A fabric bellows rises from the floor of our machine's base round a moving joint. It needs a firm ring to stand on, which also hides where the floor covers meet.

Datum: the joint's axis, z = 0 on top of the covers.
- The covers have a hole of radius 172, which must stay open.
- M5 threads in steel start 15 mm below the covers' top, at (±174, ±56). The covers have clearance holes there.
- The bellows' foot is bonded on at z = 10, from radius 190 to 204. Nothing may stand up under it.
- A low cowl begins at x = 240.

The bellows pulls with only a few newtons, but shoes and bare toes will meet the rim. Fire-retardant, wiped clean. 250 a year.

The bellows' height sets the ring at 10 mm, and the covers back it all over, so strength is no issue. I route it from ABS V0 sheet, which the bellows' foot can be bonded to and which needs no paint.

The bore repeats the covers' radius of 172. The outside goes to radius 222. That leaves 18 mm of rim beyond the bellows' foot, and 18 mm to the cowl. Its upper edge is rounded to 5 mm for toes and mops.

The four M5 holes are countersunk. Their heads, 11.2 mm wide at radius 182.8, end at radius 188.4. They therefore lie flush, just inside the bonded band, and the bellows hides them. About 5 mm of plastic remains between each head and the bore.

The part in build123d (millimetres):

```python
"""Guard ring."""

from build123d import *

DECK_HOLE_R = 172
GUARD_RING_R, GUARD_RING_T, GUARD_RING_EDGE, GUARD_SCREW = 222, 10, 5, (174, 56)
DOWN = (Align.CENTER, Align.CENTER, Align.MAX)
CLEAR = {3: 3.4, 4: 4.5, 5: 5.5, 6: 6.6, 8: 9, 10: 11, 12: 13.5}
SINK = 2.24  # ISO 10642 head, in screw diameters


def four(x, y):
    return [(x, y), (-x, y), (-x, -y), (x, -y)]


def bore(d, depth):
    """A hole down from each current location."""
    Cylinder(d / 2, depth, align=DOWN, mode=Mode.SUBTRACT)


def sunk(size, depth):
    """A clearance hole with the countersink of an ISO 10642 screw."""
    bore(CLEAR[size], depth)
    Cone(size / 2, SINK * size / 2, (SINK - 1) * size / 2, align=DOWN, mode=Mode.SUBTRACT)


with BuildPart() as ring:
    with BuildSketch():
        Circle(GUARD_RING_R)
        Circle(DECK_HOLE_R, mode=Mode.SUBTRACT)
    extrude(amount=GUARD_RING_T)
    fillet(ring.edges().group_by(Axis.Z)[-1].sort_by(SortBy.RADIUS)[-1], GUARD_RING_EDGE)
    with Locations(*[(x, y, GUARD_RING_T) for x, y in four(*GUARD_SCREW)]):
        sunk(5, GUARD_RING_T)

result = ring.part
```
